Base of a window robot; it carries everything else. 50,000 a year. Millimetres from the robot's middle on the glass, y forward, z up.

- Cover: rim 240 square at z 16, wall 2; 6 mm bosses end at z 38, at (±70, ±104), (±108, ±78), (±41, ±29).
- Track drives: lugs at z 22, (±88, ±66) and (±102, ±66). They pass through the floor at x 82 to 108, y ±61; gearboxes at x 61 to 82, y 11 to 56.
- Pad: 6 mm posts with 11 mm skirts at (±72, ±80), floating −2/+1. Foam seal, 116 by 220, against z 12.
- Probes at (±111, ±111): stem 5.6, cup 20, travel −3/+1. Each stem carries a 6.8 mm flag that must not turn; its sensor board lies inward of it, at z 17.5.
- Fan: rubber ring, 83.6 across, on z 14. It draws from inside the seal and blows outside it.
- Battery, tank, pumps and main board (z 29) on top.
- Two spray nozzles, each with a tab 6 by 1.6 that reaches down to z 15 at (0, ±110.7) and needs a socket on the floor.
- Vacuum sensor on the main board: its hose, 2.5 mm bore, needs a tap inside the seal.

Vacuum pulls the floor down with 92 N. V-0 plastic.

One piece has to place the drives, probes, pad and fan to each other, so I mould it whole, in PC-ABS V0 for toughness and the flame rating.

The floor is 2 mm thick. Large openings for the drives weaken it, so 1.3 mm ribs, 5 mm high, run between them. Twelve towers rise to the cover's bosses. They are hollow from below, which keeps their walls near 1.8 mm and lets the screws go in from the glass side. The four towers nearest the fan hang the floor from the cover, where the vacuum would bend it most.

The fan breathes through 90 holes of 2.5 mm, 442 mm² in all, too small for fingers. Sixteen slots outside the seal let the air out.

Turrets guide the pad's posts, and their roofs stop its travel. At each corner a sleeve guides the probe's stem, and a skirt with a 20.7 mm bore backs its cup against knocks. The outer lip stands 0.2 mm inside the cover's wall.

The part in CadQuery (millimetres):

```python
"""Chassis."""

import math
import cadquery as cq

WALL = 2
THIN_WALL = 1.6
RIB = 1.3
DRAFT = 1
FINE_DRAFT = 0.6
PILOT = 2.3
CLEAR = 3.2
BOSS = 6
SMALL_PILOT = 1.75
SMALL_BOSS = 4.6
PLAY = 0.2  # running clearance between mouldings
SIDES = (1, -1)
QUARTERS = ((1, 1), (-1, 1), (-1, -1), (1, -1))
RIM_Z = 16
SHOULDER_Z = 50
RIM = (RIM_Z, 120, 10)  # height, half width and corner radius
SHOULDER = (SHOULDER_Z, 115, 18)
RIM_TOWERS = [(sx * x, sy * y) for x, y in ((70, 104), (108, 78)) for sx, sy in QUARTERS]  # cover screws
FAN_TOWERS = [(sx * 41, sy * 29) for sx, sy in QUARTERS]  # four more hold the floor up against the vacuum; their heads close the holes
TOWERS = RIM_TOWERS + FAN_TOWERS
TOWER_Z, TOWER_D, TOWER_BORE = 38, 10.4, 7
BASE_Z, CHASSIS_TOP, RIB_Z = 12, 20, 19
FLOOR_Z = BASE_Z + WALL
RIBS_ACROSS = ((-47, 80), (47, 59), (-66, 86), (66, 86), (-91, 76), (91, 76))  # y and half length
RIBS_ALONG = ((24, 35), (56, 0))  # x, and the y where they start
GRILLE_HOLE, GRILLE_PITCH, GRILLE_RINGS = 2.5, 4.6, 5
EXHAUST, EXHAUST_AT, EXHAUST_PITCH, EXHAUST_COUNT = (16, 3), (70, -20), 6, 8
GATE_AT, GATE_PAD = (0, -56), 8
GUIDES = [(sx * 72, sy * 80) for sx, sy in QUARTERS]
FLOAT = (-2, 1)
GUIDE_SKIRT_Z = 17
GUIDE_D = 6
GUIDE_SKIRT_D = 11
TURRET_ROOF = GUIDE_SKIRT_Z + FLOAT[1]
CORNER = 111
PROBE_D, PROBE_Z = 20, (10, 14.8)
PROBE_TRAVEL = (-3, 1)
STEM_D = 5.6
SLEEVE_D = 9
SLEEVE_TOP = 21
PROBE_FLOOR = PROBE_Z[0] + 1.2
SKIRT_BORE, SKIRT_Z = PROBE_D + 0.7, 11  # the chassis backs the probe's cup over its whole travel
STEM_TOP = SLEEVE_TOP - PROBE_TRAVEL[0]
FLAG_W = 6.8
FORK_X = -9.5
CORNER_BOARD_X = -22.5
CORNER_BOARD_Z = 17.5
CORNER_SCREW_Y = 9.5
# Track drives, down to LUG_INSET: here X runs forward, Y up from the axle, and Z outward from the robot's middle
AXLE_HEIGHT = 18
WHEELBASE = 80
MODULE = 0.5
WHEEL_TEETH = 45
WORM_D = 7
WORM_Y = (MODULE * WHEEL_TEETH + WORM_D) / 2
INNER_Z, OUTER_Z, LID_Z = 82, 108, 60.8  # the track drives' inner and outer faces, and the gearboxes' inner face
TUNNEL_R = 18.9
SHELL_WALL = 1.9
GEARBOX_R = 15.8
LID_SCREWS = [(-26.5, WORM_Y + 18.2), (-26.5, WORM_Y - 18.2), (12.4, WORM_Y + 8.6)]
LUG_X = 66
LUG_Y = 4
LUG_INSET = 6
DRIVE_Y = WHEELBASE / 2
LUG_HOLES = [(s * x, t * LUG_X) for s, t in QUARTERS for x in (INNER_Z + LUG_INSET, OUTER_Z - LUG_INSET)]
FAN_R = 38.8
FAN_RING_T = 3
FAN_RING_H = 8
TANK_EARS = [(-18, 109.5), (-64.5, 60.5), (-18, 44.5)]
NIPPLE_BORE = 1.5
NIPPLE_L = 5
BARB_D = 3.6
PUMP_AT, PUMP_HEAD, PUMP_MOTOR, PUMP_Z, PUMP_EAR = (28, 104), (14, 14, 15), (19, 12), 20, (7, -10)
NOZZLE_Y = 111.5
NOZZLE_TAB = (6, 4)
NOZZLE_SCREW = (-7.5, 106)
BATTERY_AT = (34, 72)
BATTERY = (52, 30, 24)
MAIN_Y = -71
MAIN_Z = 29
MAIN_SCREWS = [(x, y) for x in (-61, 0, 61) for y in (-18, 18)]  # on the board
VACUUM_TAP = (-36, -41)


def slope(angle):
    return math.tan(math.radians(angle))


def polar(r, angle):
    return r * math.cos(math.radians(angle)), r * math.sin(math.radians(angle))


def cones(points, d, z0, z1, draft=0):
    """Round solids at the points: d across at z0, narrowing toward z1 by the draft."""
    length, r = abs(z1 - z0), d / 2
    up = cq.Vector(0, 0, 1 if z1 > z0 else -1)
    solids = []
    for x, y in points:
        base = cq.Vector(x, y, z0)
        if draft:
            solids.append(cq.Solid.makeCone(r, r - length * slope(draft), length, base, up))
        else:
            solids.append(cq.Solid.makeCylinder(r, length, base, up))
    return cq.Workplane().newObject(solids)


def pilots(points, d, z0, z1):
    """Deep holes for tapping screws: drafted, and d across where the thread bites."""
    return cones(points, d + 0.1, z0, z1, DRAFT)


def tapered(spans, z0, z1, draft=DRAFT):
    """Rectangles (x0, x1, y0, y1) raised or sunk from z0 to z1, each narrowing by the draft."""
    solids = []
    for x0, x1, y0, y1 in spans:
        block = (
            cq.Workplane("XY", origin=((x0 + x1) / 2, (y0 + y1) / 2, z0))
            .rect(abs(x1 - x0), abs(y1 - y0))
            .extrude(z1 - z0, taper=draft)
        )
        solids += block.solids().vals()
    return cq.Workplane().newObject(solids)


def plate(size, at=(0, 0), grow=0):
    """The span of a rectangle about a point, grown all round."""
    (x, y), (w, h) = at, (size[0] / 2 + grow, size[1] / 2 + grow)
    return x - w, x + w, y - h, y + h


ORIGIN = [(0, 0)]


def rounded_square(z, half, corner):
    """A square with round corners."""
    flat = half - corner
    mid = flat + corner * math.sqrt(0.5)
    return (
        cq.Workplane("XY", origin=(0, 0, z))
        .moveTo(half, -flat)
        .lineTo(half, flat)
        .threePointArc((mid, mid), (flat, half))
        .lineTo(-flat, half)
        .threePointArc((-mid, mid), (-half, flat))
        .lineTo(-half, -flat)
        .threePointArc((-mid, -mid), (-flat, -half))
        .lineTo(flat, -half)
        .threePointArc((mid, -mid), (half, -flat))
        .close()
        .val()
    )


def inset(section, by, dz=0):
    z, half, corner = section
    return z + dz, half - by, corner - by


def wall_section(z, by=0):
    """The cover's sloping wall at a height, moved inward."""
    share = (z - RIM_Z) / (SHOULDER_Z - RIM_Z)
    return inset((z, RIM[1] + share * (SHOULDER[1] - RIM[1]), RIM[2] + share * (SHOULDER[2] - RIM[2])), by)


def lofted(*sections):
    return cq.Solid.makeLoft([rounded_square(*s) for s in sections], True)


def corner_frame(k):
    """The frame of corner k, counted anticlockwise from the front right."""
    return cq.Location((QUARTERS[k][0] * CORNER, QUARTERS[k][1] * CORNER, 0), (0, 0, 45 + 90 * k))


def at_corners(*points):
    return [(corner_frame(k) * cq.Location((x, y, 0))).toTuple()[0][:2] for k in range(4) for x, y in points]


def both_ends(*points):
    """Points in front, and the same turned half round."""
    return [(s * x, s * y) for s in SIDES for x, y in points]


CORNER_SCREWS = at_corners(*[(CORNER_BOARD_X, s * CORNER_SCREW_Y) for s in SIDES])
PUMP_SCREWS = both_ends((PUMP_AT[0] + PUMP_EAR[0], PUMP_AT[1] + PUMP_EAR[1]))
BOARD_BOSSES = [(x, MAIN_Y + y) for x, y in MAIN_SCREWS]


def drive_window(gearbox_from):
    """Opening for the right track and the gearbox inboard of it."""
    end = DRIVE_Y + TUNNEL_R + SHELL_WALL + 0.5
    gearbox_to = DRIVE_Y + GEARBOX_R + 0.6
    lid, inner, outer = LID_Z - 0.5, INNER_Z - 0.5, OUTER_Z + 0.5
    return (
        cq.Workplane("XY", origin=(0, 0, BASE_Z))
        .polyline([
            (inner, -end), (outer, -end), (outer, end), (inner, end),
            (inner, gearbox_to), (lid, gearbox_to), (lid, gearbox_from), (inner, gearbox_from),
        ])
        .close()
        .extrude(WALL)
        .edges("|Z")
        .fillet(1.5)
    )


def chassis_body():
    """The chassis' outside: it rises to the cover's rim and on inside it as a lip."""
    waist = wall_section(RIM_Z, WALL + PLAY)
    lower = lofted(inset(waist, 0.4, BASE_Z - RIM_Z), waist)
    return cq.Workplane(obj=lower).union(lofted(waist, wall_section(CHASSIS_TOP, WALL + PLAY)))


def make_chassis():
    corners, well_r = at_corners((0, 0)), FAN_R + FAN_RING_T - 0.2
    lug_z = AXLE_HEIGHT + LUG_Y
    skirt_limit = rounded_square(*inset((SKIRT_Z, *RIM[1:]), WALL + PLAY + 0.5))
    skirts = (
        cq.Workplane("XY", origin=(0, 0, SKIRT_Z))
        .pushPoints(corners)
        .circle(SKIRT_BORE / 2 + WALL)
        .extrude(BASE_Z - SKIRT_Z)
        .intersect(cq.Workplane(obj=cq.Solid.extrudeLinear(skirt_limit, [], cq.Vector(0, 0, BASE_Z - SKIRT_Z))))
    )
    mouth, depth = inset((CHASSIS_TOP, *RIM[1:]), 4.4), CHASSIS_TOP - FLOOR_Z
    chassis = chassis_body().cut(lofted(inset(mouth, depth * slope(DRAFT), -depth), mouth))

    # raised corners, with the probes' skirts and sleeves and the forks that guide their flags
    forks = at_corners(*[(FORK_X, s * (FLAG_W / 2 + 1.4)) for s in SIDES])
    chassis = (
        chassis
        .union(cones(corners, SKIRT_BORE + 2 * WALL + 0.2, FLOOR_Z, RIM_Z + WALL, DRAFT))
        .intersect(chassis_body())
        .union(skirts)
        .cut(cones(corners, SKIRT_BORE, SKIRT_Z, RIM_Z, FINE_DRAFT))
        .union(cones(corners, SLEEVE_D, RIM_Z, PROBE_FLOOR + PROBE_TRAVEL[1], DRAFT))
        .union(cones(corners, SLEEVE_D, RIM_Z + WALL, SLEEVE_TOP))
        .cut(cones(corners, STEM_D + 1.5 * PLAY, PROBE_FLOOR, SLEEVE_TOP, 0.8))
        .union(cones(forks, 2.4, RIM_Z + WALL, STEM_TOP + 3, FINE_DRAFT))
    )

    # stiffening ribs, the fan's well and the battery's pocket
    across = [(-half, half, y - RIB / 2, y + RIB / 2) for y, half in RIBS_ACROSS]
    along = [(sx * x - RIB / 2, sx * x + RIB / 2, sy * start, sy * 116) for x, start in RIBS_ALONG for sx, sy in QUARTERS if start]
    along += [(s * x - RIB / 2, s * x + RIB / 2, -116, 116) for x, start in RIBS_ALONG for s in SIDES if not start]
    braces = [(math.copysign(31, x), math.copysign(RIBS_ALONG[1][0], x), y - RIB / 2, y + RIB / 2) for x, y in FAN_TOWERS]
    (bx, by), (bw, bl, _) = BATTERY_AT, BATTERY
    fence = [(bx + s * (bw / 2 + 0.2), bx + s * (bw / 2 + 1.8), by - 10, by + 1) for s in SIDES]
    fence += [(bx - 16, bx + 16, by + s * (bl / 2 + 0.2), by + s * (bl / 2 + 1.8)) for s in SIDES]
    chassis = (
        chassis
        .union(tapered(across, FLOOR_Z, RIB_Z))
        .union(tapered(along, FLOOR_Z, RIB_Z))
        .union(tapered(braces, FLOOR_Z, RIB_Z))
        .union(cones(ORIGIN, 2 * (well_r + 1.9), FLOOR_Z, FLOOR_Z + FAN_RING_H, DRAFT))
        .cut(cones(ORIGIN, 2 * well_r + 0.16, FLOOR_Z + FAN_RING_H, FLOOR_Z, FINE_DRAFT))
        .union(tapered(fence, FLOOR_Z, RIB_Z + BATTERY[2] / 2, FINE_DRAFT))
    )

    # towers for the cover's screws, and turrets for the pad's guides
    chassis = (
        chassis
        .union(cones(TOWERS, TOWER_D + 0.4, FLOOR_Z, TOWER_Z + 1.2, FINE_DRAFT))
        .cut(cones(TOWERS, TOWER_BORE + 0.2, BASE_Z, TOWER_Z - WALL, FINE_DRAFT))
        .cut(cones(TOWERS, BOSS + 0.4, TOWER_Z + 1.2, TOWER_Z, 8))
        .cut(cones(TOWERS, CLEAR, TOWER_Z - WALL, TOWER_Z))
        .union(cones(GUIDES, GUIDE_SKIRT_D + 4.2, FLOOR_Z, TURRET_ROOF + WALL, DRAFT))
        .cut(cones(GUIDES, GUIDE_SKIRT_D + 0.6, BASE_Z, TURRET_ROOF, FINE_DRAFT))
        .cut(cones(GUIDES, GUIDE_D + 2 * PLAY, TURRET_ROOF, TURRET_ROOF + WALL))
    )

    # screw bosses: places, diameter, top, pilot hole and its floor
    blind = BASE_Z + 1.2
    bosses = (
        (LUG_HOLES, BOSS, lug_z, PILOT, blind),
        (TANK_EARS + both_ends(NOZZLE_SCREW), SMALL_BOSS, RIB_Z, SMALL_PILOT, blind),
        (BOARD_BOSSES, BOSS, MAIN_Z, PILOT, blind),
        (PUMP_SCREWS, SMALL_BOSS, PUMP_Z, SMALL_PILOT, blind),
        (CORNER_SCREWS, SMALL_BOSS, CORNER_BOARD_Z, SMALL_PILOT, BASE_Z),
    )
    for places, d, top, _, _ in bosses:
        chassis = chassis.union(cones(places, d + 0.2, FLOOR_Z, top, FINE_DRAFT))
    for places, _, top, pilot, floor in bosses:
        chassis = chassis.cut(pilots(places, pilot, top, floor))

    # pump cradles, nozzle sockets, the vacuum tap and the pad for the sprue
    for s in SIDES:
        x, y, half = s * (PUMP_AT[0] + PUMP_HEAD[0] + 9), s * PUMP_AT[1], PUMP_MOTOR[1] / 2
        tab = (NOZZLE_TAB[0], THIN_WALL), (0, s * (NOZZLE_Y - THIN_WALL / 2))
        chassis = (
            chassis
            .union(tapered([(x - 0.8, x + 0.8, y - half - 2.6, y + half + 2.6)], FLOOR_Z, PUMP_Z + 8, FINE_DRAFT))
            .cut(tapered([plate((3, 2 * half + 0.4), (x, y))], PUMP_Z + 8, PUMP_Z, FINE_DRAFT))
            .union(tapered([plate(*tab, grow=1.7)], FLOOR_Z, RIB_Z, FINE_DRAFT))
            .cut(tapered([plate(*tab, grow=0.15)], RIB_Z, FLOOR_Z, FINE_DRAFT))
        )
    chassis = (
        chassis
        .union(cones([VACUUM_TAP], BARB_D, FLOOR_Z, FLOOR_Z + NIPPLE_L + 1, 3))  # a plain cone: the vacuum draws its hose on
        .cut(cones([VACUUM_TAP], NIPPLE_BORE, BASE_Z, FLOOR_Z + NIPPLE_L + 1))
        .union(cones([GATE_AT], GATE_PAD, BASE_Z, SKIRT_Z, 30))
    )

    # drive windows, the fan's grille and the exhaust slots
    window = drive_window(DRIVE_Y + LID_SCREWS[1][0] - 4)
    grille = [polar(k * GRILLE_PITCH, a * 60 / k) for k in range(1, GRILLE_RINGS + 1) for a in range(6 * k)]
    slots = (
        cq.Workplane("XY", origin=(0, EXHAUST_AT[1], BASE_Z))
        .rarray(2 * EXHAUST_AT[0], EXHAUST_PITCH, 2, EXHAUST_COUNT)
        .slot2D(*EXHAUST)
        .extrude(WALL)
    )
    return (
        chassis
        .cut(window)
        .cut(window.mirror("YZ"))
        .cut(cones(grille, GRILLE_HOLE, BASE_Z, FLOOR_Z))
        .cut(slots)
    )


result = make_chassis()
```
